A gas piston must dock onto a gel reservoir and then feed nitrogen into it, using a single gas line. Distances in mm from the cylinder's closed end.

Requirements:
- Bore 12, to 25.7; guide hole 8, to 45.7. Gas enters in the first 2, where the bore is 13.5 wide.
- At rest the piston must stay behind 45.7, since the reservoir slides past there.
- The reservoir's face lies at 48. Its port starts as a 90° cone 7.2 wide and leads to a 4.5 bore with its floor at 50.2. A hole 2 wide in the middle of that floor leads on into the reservoir.
- Seals: O-ring 9 x 1.5 in the cylinder, soft O-ring 3 x 1.5 at the port.
- The return spring bears at 25.7 and should be 17.7 long at rest. It gives 12 N after 6 of stroke.
- Nitrogen at 2.76 bar through a valve with a 1 mm bore. Full pressure must drive the piston until it has docked.
- Gel and high voltage are close by.
- 300 a year.

With one line for both jobs, the piston is hollow. A 4 mm passage runs 38 mm in from the rear, and a 0.5 mm orifice leads on through the nose. The orifice has a quarter of the valve's bore area, so pressure builds up behind the piston while it is still moving.

Acetal insulates and slides. Nose and orifice are turned in one set-up, the passage is drilled from behind in a second.

It is 44.2 mm long: 1.5 mm behind the reservoir's path at rest, and on the port's floor after 6 mm. The small O-ring is stretched over a 3.2 mm neck behind a 4.2 mm lip, which keeps it from being pulled off as the piston leaves. The lip ends the stroke on solid material, so the cone squeezes the ring by a fixed amount.

Docked, gas pushes with 31 N. The spring takes 12 N and the pressure on the 6 mm port seal about 8 N, which leaves 11 N before friction.

The model, in OpenSCAD:

```openscad
// Purge piston.

$fn = 96;
eps = 0.01;

BLOCK_Y = 56;
ROD_D = 8;
HEAD_L = 8;
STROKE = 6;
// for a greased O-ring 9 x 1.5, squeezed 13%
PISTON_D = 11.9;
PISTON_ROD_D = 7.92;
SEAL_GROOVE = [9.4, 2.1];
SEAL_AT = 5;
NUB_L = 2;
// across and long: the purge seal is stretched on the neck, behind the lip
PURGE_NECK = [3.2, 1.6];
PURGE_LIP = [4.2, 0.7];
PURGE_PORT = [4.5, 2.2];
RESERVOIR_T = 8;

PURGE_BORE = [4, 38];
ORIFICE = 0.5;
PURGE_L = BLOCK_Y - STROKE - RESERVOIR_T + PURGE_PORT[1];
PURGE_SHOULDER = PURGE_L - PURGE_LIP[1] - PURGE_NECK[1];

// (r, z) from the rear nub to the nose
module piston_profile() {
    head = PISTON_D / 2;
    rod = PISTON_ROD_D / 2;
    root = SEAL_GROOVE[0] / 2;
    low = SEAL_AT - SEAL_GROOVE[1] / 2;
    high = SEAL_AT + SEAL_GROOVE[1] / 2;
    neck = PURGE_NECK[0] / 2;
    lip = PURGE_LIP[0] / 2;

    polygon([
        [0, 0], [ROD_D / 2, 0], [ROD_D / 2, NUB_L], [head, NUB_L],
        [head, low], [root, low], [root, high], [head, high],
        [head, HEAD_L - 0.4], [head - 0.4, HEAD_L], [rod, HEAD_L],
        [rod, PURGE_SHOULDER], [neck, PURGE_SHOULDER],
        [neck, PURGE_SHOULDER + PURGE_NECK[1]], [lip, PURGE_SHOULDER + PURGE_NECK[1]],
        [lip, PURGE_L - 0.3], [lip - 0.3, PURGE_L], [0, PURGE_L]
    ]);
}

// A drilled passage from z = 0, with the cone in which it ends.
module drilled(d, depth) {
    rotate_extrude()
        polygon([[0, -eps], [d / 2, -eps], [d / 2, depth], [0, depth + 0.3 * d]]);
}

difference() {
    rotate_extrude() piston_profile();
    drilled(PURGE_BORE[0], PURGE_BORE[1]);
    // a quarter of the valve's bore in area, so that the piston has full pressure on its way
    translate([0, 0, -2 * eps])
        cylinder(d = ORIFICE, h = PURGE_L + 4 * eps);
}
```
